A cooking plate swings under a ring on an upright pivot and must stay level and wherever the hand leaves it. Heights are measured from the underside of the ring's ear, downward positive.

- The plate lies against the ear, is 2.5 mm thick and has a 6.1 mm hole.
- Below it comes a spring washer, 6.4 mm bore and 11 mm outside, which presses with about 25 N at 0.6 mm height.
- The ear is 7.25 mm thick with an M4 thread; its lowest 1.2 mm is opened to 4.5 mm. A 3.2 mm M4 lock nut goes on top.
- The plate weighs 0.07 kg, centred about 60 mm from the pivot.
- With the plate at its stop, the hand can load the pivot sideways with 210 N.
- Hot, in contact with egg, washed often.
- 100,000 a year.

The plate has to turn while the pivot stays tight, which calls for a shoulder screw. Its shoulder is 5.9 mm across and 3.1 mm long: 2.5 mm for the plate and 0.6 mm for the washer. It seats on the ear, so tightening the nut doesn't change the friction.

The 11 mm head supports the washer to its edge. At 5.5 mm radius the 25 N can resist about 137 Nmm of tilt, against 0.07 × 9.81 × 60 = 41 Nmm from the plate's weight.

The 210 N acts about 2.45 mm from the first full thread in the ear. On the 3.14 mm thread root that gives 210 × 2.45 / 3.04 = 170 MPa, leaving out the help from clamping. Stainless steel 304 carries it.

The screw is 17.5 mm long, enough to pass through the lock nut. It is cold-headed, its shank extruded in a closed die, and the M4 thread rolled.

The part in CadQuery (millimetres):

```python
"""Egg pivot, drawn upside down: z = 0 is the head's outer face, 5.7 mm below the ear's underside in use, and the shank runs toward -z."""

import cadquery as cq

EGG_T = 2.5
RECESS_L = 4.4
RECESS_W = 1.1
RECESS_H = 1.5
RECESS_CONE = (1.6, 2.3)
SHOULDER_D = 5.9
EGG_HEAD_D = 11
EGG_HEAD_H = 2.6
EGG_PIVOT_L = 17.5
WASHER_GAP = 0.6


def turned(profile):
    return cq.Workplane("XZ").polyline(profile).close().revolve(360, (0, 0, 0), (0, 1, 0))


def cross_recess():
    """The wings of the recess. Round its tapered middle they are flat-bottomed"""
    wing = cq.Workplane("XY").rect(RECESS_L, RECESS_W).extrude(-RECESS_H)
    return wing.union(cq.Workplane("XY").rect(RECESS_W, RECESS_L).extrude(-RECESS_H))


RECESS_MIDDLE = [(0, -RECESS_CONE[1]), (RECESS_CONE[0], 0)]
EGG_SEAT = -EGG_HEAD_H - WASHER_GAP - EGG_T


def egg_pivot_profile(thread_d=4):
    head, neck, seat, end = EGG_HEAD_D / 2, SHOULDER_D / 2, EGG_SEAT, -EGG_PIVOT_L
    return [*RECESS_MIDDLE, (head - 0.6, 0), (head, -0.6), (head, -EGG_HEAD_H), (neck, -EGG_HEAD_H), (neck, seat), (thread_d / 2, seat),
            (thread_d / 2, end + 0.4), (thread_d / 2 - 0.4, end), (0, end)]


result = turned(egg_pivot_profile()).cut(cross_recess())
```
